The weapon of a combat robot: a vertical disc that strikes opponents at 2,450 rpm. One is needed a year.

All sizes are from the disc's axis.
- It stores at least 5 kJ at that speed and weighs at most 8 kg.
- Opponents close in at 5 m/s; the teeth should use that whole advance.
- Hub: structural steel, 41.9 mm spigot with a 48 mm shoulder.
- Belt pulley: lies flat on one face, held by three M12 bolts at 56 mm radius, 120° apart, with 24 mm washers.
- A 10 mm lock pin comes through the pulley at 72 mm radius, 21° ahead of one bolt in the sense of rotation. Its end reaches 9.6 mm past the pulley's face.
- The floor is 276 mm away and must be cleared by 30 mm. The nearest fixed part is 249 mm away.
- A dead stop puts 92 kN on a tooth for 2 ms.

The edge must stay hard through blows and still take a weld at the hub. Wear plate of 450 HB does both if it is preheated, and it needs no hardening after cutting. It is laser cut from 12 mm plate, and the 42 mm hub seat is bored.

With three teeth an opponent advances 5 / (2,450/60 × 3) = 41 mm between strikes. The teeth are 66 mm deep, from 172 to 238 mm radius. That tip leaves 38 mm to the floor and 11 mm to the nearest fixed part.

A solid plate of this outline would weigh about 11 kg. Three windows between 54 and 145 mm radius take out some 4 kg but under a quarter of the inertia, since they lie near the axis. What remains is 0.17 kg·m², or 5.6 kJ.

A lobe of 21 mm radius stands into each window and carries a bolt with its washer. The rest of the window leaves the lock pin's end free. The window corners are rounded by 12 and 8 mm to keep cracks from starting.

CAD program (CadQuery, mm):

```python
"""Disc."""

import math
import cadquery as cq


def sin(a):
    return math.sin(math.radians(a))


def cos(a):
    return math.cos(math.radians(a))


def polar(r, a):
    return (r * cos(a), r * sin(a))


CLEAR = {3: 3.4, 4: 4.5, 5: 5.5, 6: 6.6, 8: 9, 12: 13}
LEAD = 0.5  # lead-in chamfer
DISC_T = 12
TEETH = 3
TOOTH_TIP, TOOTH_LAND = 238, 1  # radius; degrees of flat at the point
TOOTH_BACK, TOOTH_ROOT, TOOTH_FACE = (198, 44), (172, 114), (204, 1)  # radius, degrees behind the tip
WINDOW_R, WINDOW_CORNERS, WINDOW_FROM, WINDOW_TO = (54, 145), (12, 8), 19, 117
BOLT_R, BOLT_TURN, LOBE_R = 56, (WINDOW_FROM + WINDOW_TO) / 2, 21
DISC_BOLTS = [polar(BOLT_R, BOLT_TURN + k * 360 / TEETH) for k in range(TEETH)]
HUB_SEAT = 42


def fillet_at(body, r, corner):
    """Round the upright edges that stand at radius r."""
    return (
        body.edges("|Z")
        .filter(lambda e: abs(math.hypot(e.Center().x, e.Center().y) - r) < 0.1)
        .fillet(corner)
    )


step = 360 / TEETH

# window, with its inner arc broken by the lobe around the bolt
r0, r1 = WINDOW_R
lobe = math.degrees(math.acos((r0**2 + BOLT_R**2 - LOBE_R**2) / (2 * r0 * BOLT_R)))
lobe_from, lobe_to = BOLT_TURN - lobe, BOLT_TURN + lobe
window = (
    cq.Workplane("XY")
    .moveTo(*polar(r1, WINDOW_FROM))
    .threePointArc(polar(r1, BOLT_TURN), polar(r1, WINDOW_TO))
    .lineTo(*polar(r0, WINDOW_TO))
    .threePointArc(polar(r0, (WINDOW_TO + lobe_to) / 2), polar(r0, lobe_to))
    .threePointArc(polar(BOLT_R + LOBE_R, BOLT_TURN), polar(r0, lobe_from))
    .threePointArc(polar(r0, (WINDOW_FROM + lobe_from) / 2), polar(r0, WINDOW_FROM))
    .close()
    .extrude(DISC_T)
)
for r, corner in zip(WINDOW_R, WINDOW_CORNERS):
    window = fillet_at(window, r, corner)

plate = cq.Workplane("XY").moveTo(*polar(TOOTH_TIP, 0))
for a in range(0, 360, int(step)):
    root = polar(TOOTH_ROOT[0], a + TOOTH_ROOT[1])
    plate = (
        plate.lineTo(*polar(TOOTH_TIP, a + TOOTH_LAND))
        .threePointArc(polar(TOOTH_BACK[0], a + TOOTH_BACK[1]), root)
        .threePointArc(polar(TOOTH_FACE[0], a + step + TOOTH_FACE[1]), polar(TOOTH_TIP, a + step))
    )
disc = fillet_at(plate.close().extrude(DISC_T), TOOTH_ROOT[0], 15)

for k in range(TEETH):
    disc = disc.cut(window.rotate((0, 0, 0), (0, 0, 1), k * step))

disc = (
    disc.faces(">Z")
    .workplane(origin=(0, 0, 0))
    .pushPoints(DISC_BOLTS)
    .hole(CLEAR[12])
)
disc = (
    disc.faces(">Z")
    .workplane(origin=(0, 0, 0))
    .cskHole(HUB_SEAT, HUB_SEAT + 2 * LEAD, 90)
)

result = disc
```
